Mist rises from a robot's atomizer to a nozzle through this upright tube. Heights count from the floor of the socket it stands in.
- Lower socket: ABS, 30 deep, bore 75.04 at the floor and 75.7 at the mouth. The joint is permanent.
- Upper end: a drain-pipe elbow, DN 75, is pushed over it. The elbow's socket is 38 deep with a bore of 75.3, and its inner stop is at 421.
- The elbow is turned by hand, must stay where it is set, and must not let mist or drips out at the joint.
- The air in it is wet with disinfectant. The bore should be as wide as the sockets allow.
- 600 a year.

Both sockets belong to the 75 mm drain-pipe size, so the tube can be that pipe: PVC, 75 x 2.3, sawn to 421. It resists wet air, can be cemented into the lower socket with a cement made for joining PVC to ABS, and leaves a bore of 70.4.

A bare pipe in the elbow has 0.3 of play on the diameter, so the elbow would drip and swing round. One O-ring with a 1.5 cord cures both. It sits in a groove turned to 72.7. Between the groove's floor and the elbow's bore there is (75.3 − 72.7) / 2 = 1.3, which squeezes the cord by 13 percent. That seals and gives some friction, yet a hand can still turn the elbow.

The groove is 2 wide and lies 14 below the top, well inside the socket. It is 1.15 deep and leaves half of the wall.

The part in CadQuery (millimetres):

```python
"""Pipe. The O-ring in its groove seals the nozzle and keeps it where it is turned."""

import cadquery as cq

TOP_Z = 367
DECK_H = 27
DECK_Z = TOP_Z + DECK_H
FOOT_H = 6
ATOM_Z = DECK_Z + FOOT_H
ATOM_H = 375
PIPE_D = 75
PIPE_WALL = 2.3
PIPE_FOOT_H = 41
PIPE_SOCKET = 30
ELBOW_Z = 1169
ELBOW_SOCKET = 38
PIPE_Z = ATOM_Z + ATOM_H + PIPE_FOOT_H - PIPE_SOCKET
PIPE_L = ELBOW_Z + ELBOW_SOCKET - PIPE_Z
PIPE_RING = (72.7, 1.5)
PIPE_GROOVE = 2
PIPE_GROOVE_Z = PIPE_L - 14

groove = (
    cq.Workplane("XY", origin=(0, 0, PIPE_GROOVE_Z - PIPE_GROOVE / 2))
    .circle(PIPE_D / 2)
    .circle(PIPE_RING[0] / 2)
    .extrude(PIPE_GROOVE)
)

pipe = (
    cq.Workplane("XY")
    .circle(PIPE_D / 2)
    .circle(PIPE_D / 2 - PIPE_WALL)
    .extrude(PIPE_L)
    .cut(groove)
)

result = pipe
```
